An adapter joins a planetary gearbox to the housing of its shaft coupling. 300 a year.

Both share one axis.
- Gearbox: 59 mm body, 40 mm pilot 3 mm high, four M5 threads 11 deep on a 52 mm circle at 45°. Its 14 mm shaft stands out 34 mm from the mounting face. Its motor end, 70 mm square, begins 32 mm behind that face and overhangs the housing's screws.
- Coupling housing: 60 mm square, 40 mm spigot 2 mm high, four M4 threads 11 deep at ±24.5, ±24.5. The coupling's bore ends 19 mm below this face, and the shaft can go no deeper.
- The gearbox is fitted to the adapter first, then both go on the housing as a unit, with screws reached from the gearbox's side.
- Peak torque 18 N m; gearbox and motor weigh 3.2 kg.

The shaft is 34 mm long and the coupling takes 19, so the adapter must be at least 15 mm thick. I make it 16 mm, 60 mm square, milled from 6061. At exactly 15 mm the shaft just reaches the bottom of the bore, with no play for tolerances: if the shaft is a little long or the adapter a little thin, the joint stays open or the shaft presses on the coupling. At 16 mm the shaft goes 18 mm into the coupling and has 1 mm of play, and screws 16 mm long still find 5.5 mm of thread in the gearbox and 8.5 mm in the housing.

A single 40 mm bore right through takes the gearbox's pilot from one side and the housing's spigot from the other, so both are centred by one cut.

The two sets of screws lie on the same diagonals, only 8.7 mm apart, and go in from opposite faces, because one set threads into the gearbox and the other into the housing. Their heads are sunk 5.5 and 8.5 mm. The outer screws, M4 x 16, are 20 mm long with their heads, so they go in from the side through the 32 mm under the gearbox's square end, and an angled hex key turns them. The thinnest places are 1.4 mm, between the gearbox screws' counterbores and the bore, and 1.6 mm, between the housing screws' counterbores and the adapter's sides. The load is light: 18 N m at the outer screws' radius of 34.6 mm is 130 N each.

CAD program (OpenSCAD, mm):

```openscad
// Y gearbox flange.

$fn = 96;

CLEARANCE = [[3, 3.4], [4, 4.5], [5, 5.5], [6, 6.6], [8, 8.8]];
COUNTERBORE = [[3, 6.2], [4, 7.8], [5, 9.2], [6, 11], [8, 14.5]];
LEAD_IN = 0.5;

YA_FLANGE = 24.5;
YA_FLANGE_SCREW = 4;
Y_BELL_FLANGE = 60;
Y_FLANGE = 16;  // keeps the gearbox's shaft 1 off the bottom of the coupling's bore
Y_GEARBOX_PILOT = 40;
Y_GEARBOX_CIRCLE = 52;
Y_GEARBOX_SCREW = 5;
Y_GEARBOX_SINK = 5.5;
Y_FLANGE_SINK = 8.5;
CORNER_R = 3;

eps = 0.01;

module centred(length, width, radius) {
    offset(r = radius)
        square([length - 2 * radius, width - 2 * radius], center = true);
}

module four(x, y) {
    for (i = [-1, 1], j = [-1, 1])
        translate([i * x, j * y, 0])
            children();
}

module on_circle(d) {
    four(d / sqrt(8), d / sqrt(8))
        children();
}

// Hole down from z = 0, with an optional lead-in.
module hole(d, depth, lead = 0) {
    translate([0, 0, -depth])
        cylinder(d = d, h = depth + eps);
    if (lead > 0)
        translate([0, 0, -lead])
            cylinder(r1 = d / 2, r2 = d / 2 + lead + eps, h = lead + eps);
}

module screw_hole(size, depth, sink) {
    hole(lookup(size, CLEARANCE), depth);
    hole(lookup(size, COUNTERBORE), sink);
}

difference() {
    linear_extrude(Y_FLANGE)
        centred(Y_BELL_FLANGE, Y_BELL_FLANGE, CORNER_R);

    translate([0, 0, Y_FLANGE])
        hole(Y_GEARBOX_PILOT, Y_FLANGE + eps, LEAD_IN);

    on_circle(Y_GEARBOX_CIRCLE)
        mirror([0, 0, 1])
            screw_hole(Y_GEARBOX_SCREW, Y_FLANGE + eps, Y_GEARBOX_SINK);

    translate([0, 0, Y_FLANGE])
        four(YA_FLANGE, YA_FLANGE)
            screw_hole(YA_FLANGE_SCREW, Y_FLANGE + eps, Y_FLANGE_SINK);
}
```
